The right wall of a quadcopter's camera cage, seen from the front, holds one side of the tilting camera, shields it in crashes and props up the front of the top deck; 1,500 a year. From the tilt axis at the wall's inner face, x outward, y aft and z up in mm, the lower plate's top is at z = -7.5 and begins at y = 25, with an M2 screw rising at (x 2, y 29.5), and the deck's underside is at z = 12.5, with an M3 screw coming down at (x 7.3, y 8.5). Two 5 mm spacers with M2 threads tie it to the opposite wall at (y -16, z -15.5) and (y 35, z 8), and the camera turns in a soft grommet for a 12 mm seat, with 3.8 mm between its flange and its 13 mm bead, and a 2.2 mm wide key that reaches out to radius 9, points aft with the camera level and dips 35 degrees as it tilts up.

Threads from below, from above and a bearing seat in one thin wall call for metal; I mill it from 6061-T6 and anodise it. The wall is 5.4 mm thick, so that the M2 thread in its lower edge has metal on both sides. Round the camera it is scalloped to 3.8 mm, which is what the grommet snaps over.

The 12 mm seat has a notch for the key. The notch is 35 degrees longer than the key is wide, and so ends the tilt both ways. The nose runs 20 mm ahead of the axis and drops in front of the lower plate to carry the front spacer.

The deck's screw lies outside the wall, so an ear 3.8 mm high stands out there with an M3 thread through it. Four windows save mass and leave struts between seat, foot, nose and deck.

The part in FreeCAD (millimetres):

```python
"""Right cheek. About the camera's axis, with its inner face at z = 0; here x points aft, y up and z outward."""

import math
import FreeCAD as App
import Part
from FreeCAD import Vector

FOOT_H = 8  # floor to the arms
ARM_T = 6
PLATE_T = 3
STANDOFF_H = 20
CLAMP_Z = FOOT_H + ARM_T
DECK_Z = CLAMP_Z + PLATE_T
TOP_Z = DECK_Z + STANDOFF_H
PLAY = 0.2  # beyond the key's tip
CORNER_R = 1.6
M2_CLEAR = 2.2
PITCH = {2: 0.4, 3: 0.5}  # metric coarse
CHEEK_SCREW, EAR_SCREW = (13, -60.5), (18.3, -81.5)
NOSE_Y, EAR_X = -86, 21.5
CAGE_W = 22
CAMERA_Y = -90
CAMERA_Z = 24.5
TILT_MAX = 35
CHEEK_T, CHEEK_WEB, EAR_H = 5.4, 3.8, 3.8
CHEEK_OUTLINE = [(-56, DECK_Z, 0.8), (-51.6, 30, 4), (-51.6, TOP_Z, 0.8), (-95, TOP_Z, 2), (-98, 32.5, 4), (-103, 18, 4), (-108.5, 13, 3),
                 (-110, 8.5, 3), (-107, 5.3, 3), (-102, 5.6, 4), (-66.5, CLAMP_Z, 0.8), (-66.5, DECK_Z, 1.1)]  # (y, z)
CHEEK_SCALLOP = [(-69, 31.1, 3.2), (-112, 31.1, 3.2), (-112, 23, 3.2), (-88, 1, 3.2), (-69, 1, 3.2)]  # its floor
CHEEK_WINDOWS = [[(-82, 30), (-79, 25.5), (-70, 25.5), (-70, 30)],
                 [(-78.5, 23.5), (-79.5, 19), (-84.5, 13), (-70, 16.6), (-70, 23.5)],
                 [(-102, 15.5), (-96, 10.3), (-88.5, 12), (-86, 15.5)], [(-66, 27), (-59, 27), (-59, 34), (-66, 34)]]
EAR_END = -76
CROSSBARS = [(-106, 9), (-55, 32.5)]  # (y, z) of the spacers to the opposite wall
FOOT_THREAD = 6
SEAT_D = 12
KEY_W, KEY_R = 2.2, 9  # tilt stop


def outline(corners, radius=CORNER_R, z=0, grow=0):
    """A polygon with rounded corners. A convex one can grow outward."""
    points = [Vector(c[0], c[1], z) for c in corners]
    bends = []
    for i, at in enumerate(points):
        r = corners[i][2] if len(corners[i]) > 2 else radius
        if r == 0:
            bends.append([at])
            continue
        back = (points[i - 1] - at).normalize()
        ahead = (points[(i + 1) % len(points)] - at).normalize()
        half = back.getAngle(ahead) / 2
        inward = (back + ahead).normalize()
        centre = at + inward * (r / math.sin(half))
        bend = [at + back * (r / math.tan(half)), centre - inward * r, at + ahead * (r / math.tan(half))]
        bends.append([centre + (p - centre) * ((r + grow) / r) for p in bend])
    edges = []
    for i, bend in enumerate(bends):
        if len(bend) == 3:
            edges.append(Part.Arc(*bend).toShape())
        edges.append(Part.LineSegment(bend[-1], bends[(i + 1) % len(bends)][0]).toShape())
    return Part.Wire(edges)


def on_cheek(corners):
    """Corners (y, z) of the body, as seen from the camera's axis."""
    return [(y - CAMERA_Y, z - CAMERA_Z, *r) for y, z, *r in corners]


def ear_outline():
    return outline(on_cheek([(NOSE_Y, TOP_Z - EAR_H), (EAR_END, TOP_Z - EAR_H), (EAR_END, TOP_Z, 0), (NOSE_Y, TOP_Z, 0)]), 0.8, CHEEK_T)


def key_way():
    """The notch that the insert's key sweeps."""
    reach = KEY_R + PLAY
    tilt = App.Rotation(Vector(0, 0, 1), -TILT_MAX)
    level_flank = [Vector(0, KEY_W / 2, 0), Vector(reach, KEY_W / 2, 0)]
    steep_flank = [tilt.multVec(Vector(x, -KEY_W / 2, 0)) for x in (0, reach)]
    middle = (level_flank[1] + steep_flank[1]) * 0.5
    half_chord = (level_flank[1] - steep_flank[1]).Length / 2
    sagitta = reach - math.sqrt(reach**2 - half_chord**2)
    tip = middle + Vector(middle).normalize() * sagitta
    arc = Part.Arc(steep_flank[1], tip, level_flank[1]).toShape()
    flanks = Part.makePolygon([level_flank[1], level_flank[0], steep_flank[0], steep_flank[1]])
    notch = Part.Face(Part.Wire([arc] + flanks.Edges)).extrude(Vector(0, 0, CHEEK_T))
    outer = [e for e in notch.Edges if e.BoundBox.ZLength > CHEEK_T / 2 and e.CenterOfMass.x > KEY_R / 2]
    return notch.makeFillet(1.05, outer)


cheek = Part.Face(outline(on_cheek(CHEEK_OUTLINE))).extrude(Vector(0, 0, CHEEK_T))
scallop = on_cheek(CHEEK_SCALLOP)
depth = CHEEK_T - CHEEK_WEB
cheek = cheek.cut(Part.makeLoft([outline(scallop, z=CHEEK_WEB), outline(scallop, z=CHEEK_T, grow=depth)], True, True))

cheek = cheek.cut(Part.makeCylinder(SEAT_D / 2, CHEEK_T))
cheek = cheek.cut(key_way())
for window in CHEEK_WINDOWS:
    cheek = cheek.cut(Part.Face(outline(on_cheek(window))).extrude(Vector(0, 0, CHEEK_T)))
for x, y in on_cheek(CROSSBARS):
    cheek = cheek.cut(Part.makeCylinder(M2_CLEAR / 2, CHEEK_T, Vector(x, y, 0)))

ear = Part.Face(ear_outline()).extrude(Vector(0, 0, EAR_X - CAGE_W / 2 - CHEEK_T))
cheek = cheek.fuse(ear).removeSplitter()

ear_hole = Vector(*on_cheek([(EAR_SCREW[1], TOP_Z)])[0], EAR_SCREW[0] - CAGE_W / 2)
cheek = cheek.cut(Part.makeCylinder(3 / 2, EAR_H, ear_hole, Vector(0, -1, 0)))
foot_hole = Vector(*on_cheek([(CHEEK_SCREW[1], DECK_Z)])[0], CHEEK_SCREW[0] - CAGE_W / 2)
cheek = cheek.cut(Part.makeCylinder(2 / 2, FOOT_THREAD, foot_hole, Vector(0, 1, 0)))
cheek = cheek.cut(Part.makeCylinder((2 - PITCH[2]) / 2, FOOT_THREAD + 1.5, foot_hole, Vector(0, 1, 0)))

result = cheek.removeSplitter()
Part.show(result)
```
